Two of these, side by side on one shaft, drive a woven cotton wick, 2.5 mm thick, up and down in its tube. One turn should move the wick about 25 mm. The pull is 5 N, shared by the pair.

Measured from the shaft's axis, the wick's near face is 4.0 mm away and the tube's far inner wall 6.55 mm. The wheel reaches the wick through a slot 1.5 mm wide in the tube, and the shaft can float about 0.3 mm endways. The shaft is 3 mm thick, with a knurl 3.2 mm across and 1.6 mm long at the wheel's seat, ending at a 4 mm shoulder. The wheel comes on over the plain shaft.

It has to grip without cutting the weave, in kerosene. That makes 100,000 wheels a year.

The travel fixes the working radius: 25 mm a turn means 4 mm, which is the wick's near face. A 10 mm wheel then sinks its teeth 1 mm into the cotton and still leaves 1.55 mm to the far wall, so the wick is squeezed but not cut through.

With twelve teeth, one every 30 degrees, at least two are always in the wick, as the wheel lies in it over some 74 degrees. The gaps go down to about 7 mm across, deeper than the bite, so they leave room for the fibres. Tips and roots are rounded to 0.3 mm to spare the weave.

I take 0.8 mm brass sheet, which leaves 0.35 mm a side in the slot, more than the shaft's float. The 3.1 mm bore slides over the shaft and presses on to the knurl. At this quantity a compound die cuts bore and teeth in one stroke, and tumbling takes off the burr.

The part in OpenSCAD (millimetres):

```openscad
// Wick wheel.

$fn = 96;

WHEEL_D = 10;
WHEEL_ROOT_D = 7;
WHEEL_T = 0.8;
WHEEL_TEETH = 12;
WHEEL_BORE = 3.1;
WHEEL_CORNER_R = 0.3;

eps = 0.01;

// Radius of the sharp tips that lie on tip_d once rounded by radius; root is the corner next to the tip.
function sharp_tip(tip_d, root, radius, steps = 10) =
    steps == 0
        ? tip_d / 2
        : let (point = [sharp_tip(tip_d, root, radius, steps - 1), 0])
          tip_d / 2 + radius * (norm(point - root) / root[1] - 1);

// The sharp [x, y] corners of a toothed outline; once rounded by radius, the tips lie on tip_d.
function star(teeth, tip_d, root_d, radius) =
    let (
        root = root_d / 2 * [cos(180 / teeth), sin(180 / teeth)],
        tip = sharp_tip(tip_d, root, radius)
    )
    [
        for (k = [0 : 2 * teeth - 1])
            let (r = k % 2 == 1 ? root_d / 2 : tip, angle = 180 * k / teeth)
            [r * cos(angle), r * sin(angle)]
    ];

// Rounds the outer corners, then the inner ones.
module rounded(r) {
    offset(r = -r) offset(delta = r)
        offset(r = r) offset(delta = -r)
            children();
}

WHEEL = star(WHEEL_TEETH, WHEEL_D, WHEEL_ROOT_D, WHEEL_CORNER_R);

difference() {
    linear_extrude(height = WHEEL_T)
        rounded(WHEEL_CORNER_R)
            polygon(WHEEL);
    translate([0, 0, -eps])
        cylinder(d = WHEEL_BORE, h = WHEEL_T + 2 * eps);
}
```
